This housing holds the reducer and motor of one rotary joint in a router's cutting head. Depths are from the reducer's flange seat.

- Reducer: body 170 mm across, 50 deep; flange 214 across, twelve M8 screws on 194.
- Carrier: 190 mm bore, face at depth 26, eight M8 threads on 238, the first at 22.5°.
- Motor stator: core 145 mm across, from depth 74 to 109; windings 138 across, 10 beyond each end.
- End shield at depth 140: 170 mm across, 145 spigot 4 deep, six M5 screws on 158.
- Power socket: M12 x 1, radial, at depth 127.
- Torque to 1,080 N m. The motor's heat must get out.
- 24 a year.

Everything inside is round and must share one axis, so the housing is turned from aluminium 6061-T6 in two chuckings, then drilled in a jig. Aluminium leads the stator's heat outward and keeps the moving head light.

The reducer's pocket is 52 mm deep, 2 mm more than its body. Behind it a lip of 140 mm bore stops the stator at depth 74, yet lets the 138 mm windings pass. The wall round the stator is 12.5 mm, enough for the M5 threads.

The 260 mm flange is 26 mm thick, so the reducer's M8 threads can be 22 mm deep. Friction under the eight carrier screws holds 8 x 16 kN x 0.15 x 0.119 m = 2,280 N m, twice the peak. A cone behind the 189.94 mm pilot leads it into the bore.

The model, in OpenSCAD:

```openscad
/* Joint housing. */

$fn = 96;

LEAD_IN = 0.5;
CLEAR_M8 = 9;
WAVE_D = 170;
WAVE_DEPTH = 50;
WAVE_PCD = 194;
JOINT_FLANGE_D = 260;
JOINT_FLANGE_T = 26;
JOINT_PCD = 238;
JOINT_PILOT = 190;
JOINT_L = 140;
STATOR_D = 145;
STATOR_SEAT = -74;
SHIELD_PCD = 158;
LEAD_HOLE = [12, -127];  // diameter, z

eps = 0.01;

pilot = JOINT_PILOT / 2 - 0.03;
stator = STATOR_D / 2 + 0.03;
rim = STATOR_D / 2 - 2.5;
floor_z = -WAVE_DEPTH - 2;

module ring(d, count, start = 0) {
    for (k = [0 : count - 1])
        rotate([0, 0, start + 360 * k / count])
            translate([d / 2, 0, 0])
                children();
}

// A (radius, z) profile revolved about Z, with lead-ins at the mouths and the flange rim
module body() {
    rotate_extrude($fn = 360)
        polygon([
            [WAVE_D / 2, -LEAD_IN],
            [WAVE_D / 2 + LEAD_IN, 0],
            [JOINT_FLANGE_D / 2 - LEAD_IN, 0],
            [JOINT_FLANGE_D / 2, -LEAD_IN],
            [JOINT_FLANGE_D / 2, -JOINT_FLANGE_T],
            [pilot, -JOINT_FLANGE_T],
            [pilot, floor_z - 6],
            [WAVE_D / 2, floor_z - 16],
            [WAVE_D / 2, -JOINT_L + LEAD_IN],
            [WAVE_D / 2 - LEAD_IN, -JOINT_L],
            [stator + LEAD_IN, -JOINT_L],
            [stator, -JOINT_L + LEAD_IN],
            [stator, STATOR_SEAT],
            [rim, STATOR_SEAT],
            [rim, floor_z],
            [WAVE_D / 2, floor_z]
        ]);
}

difference() {
    body();

    // Joint screws, through the flange
    ring(JOINT_PCD, 8, 22.5)
        translate([0, 0, -JOINT_FLANGE_T - eps])
            cylinder(d = CLEAR_M8, h = JOINT_FLANGE_T + 2 * eps);

    // Wave screws
    ring(WAVE_PCD, 12)
        translate([0, 0, -22])
            cylinder(d = 8, h = 22 + eps);

    // Shield screws, from below
    ring(SHIELD_PCD, 6)
        translate([0, 0, -JOINT_L - eps])
            cylinder(d = 5, h = 14 + eps);

    // Lead hole, through the +y wall
    translate([0, 0, LEAD_HOLE[1]])
        rotate([-90, 0, 0])
            cylinder(d = LEAD_HOLE[0], h = WAVE_D);
}
```
